A telescopic strut serves as rear buffer for a robot's arm. This is its innermost, thinnest member, and two are needed a year.
- It slides in a tube of 26 mm bore. The bronze guide in the tube's mouth needs at least 3.5 mm of wall, and a rubber wiper runs on the member.
- Shut, the strut is 606 mm between its pins. The member's foot then stands 44 mm from the lower pin on a bumper stack. The eye for the upper pin is welded on 20 mm short of that pin. With the strut shut, the wiper's lip ends 1 mm below the eye.
- A bronze ring is glued on at the foot.
- When shut it takes 4.7 kN in compression: the shoulder's 3,000 N m peak over a 0.645 m lever. Drawn out, it runs free.
- Grit and damp outside, greased inside.

The guide's wall leaves at most 19 mm, so I take 18 mm, a stock bar size with a standard wiper. The length follows from the shut strut: 606 − 44 − 20 = 542 mm.

Solid bar or tube? As a pinned column of its full length, an 18 mm solid bar buckles at π² × 193,000 × 5,153 / 542² = 33 kN, seven times the load. The stress is only 18 MPa. A tube would save a few hundred grams and leave less metal under the eye's weld, so it stays solid.

The surface can't be painted, because the wiper would scrape paint off, and rust would tear the wiper. That decides stainless 304. Bright bar is sawn to length, chamfered at both ends, and polished after the eye is welded on. There are no grooves or threads: the ring at the foot is held by retaining compound.

Square, sharp ends would ruin the wiper. Its lip stops 1 mm below the eye, so a 3 mm fillet weld there would reach 2 mm under it and tear it. The upper end therefore has a chamfer of 3 mm × 45°, which the weld fills and which is then ground flush to 18 mm. The wiper goes on over the foot, so that edge has a 0.5 mm chamfer, or it would cut the lip.

CAD program (CadQuery, mm):

```python
"""Strut rod. z = 0 is its foot, 44 above the lower pin when the strut is shut; the eye is welded on at the top."""

import cadquery as cq

ROD_D = 18
STRUT_SHUT = 606
EYE_BASE = 20
STRUT_CAP_T = 6
BUMPER_T = 15
PISTON_FLOOR = 3
WELD_CHAMFER = 3  # filled by the eye's weld, which is ground flush: the wiper's lip stops 1 below the eye
FOOT_CHAMFER = 0.5  # the wiper goes on over the foot

STRUT_BASE = EYE_BASE + STRUT_CAP_T
STRUT_FEET = STRUT_BASE + BUMPER_T + PISTON_FLOOR  # from the lower pin to the rod's foot, when the strut is shut
ROD_LENGTH = STRUT_SHUT - EYE_BASE - STRUT_FEET

result = (
    cq.Workplane("XY")
    .circle(ROD_D / 2)
    .extrude(ROD_LENGTH)
    .faces(">Z")
    .edges()
    .chamfer(WELD_CHAMFER)
    .faces("<Z")
    .edges()
    .chamfer(FOOT_CHAMFER)
)
```
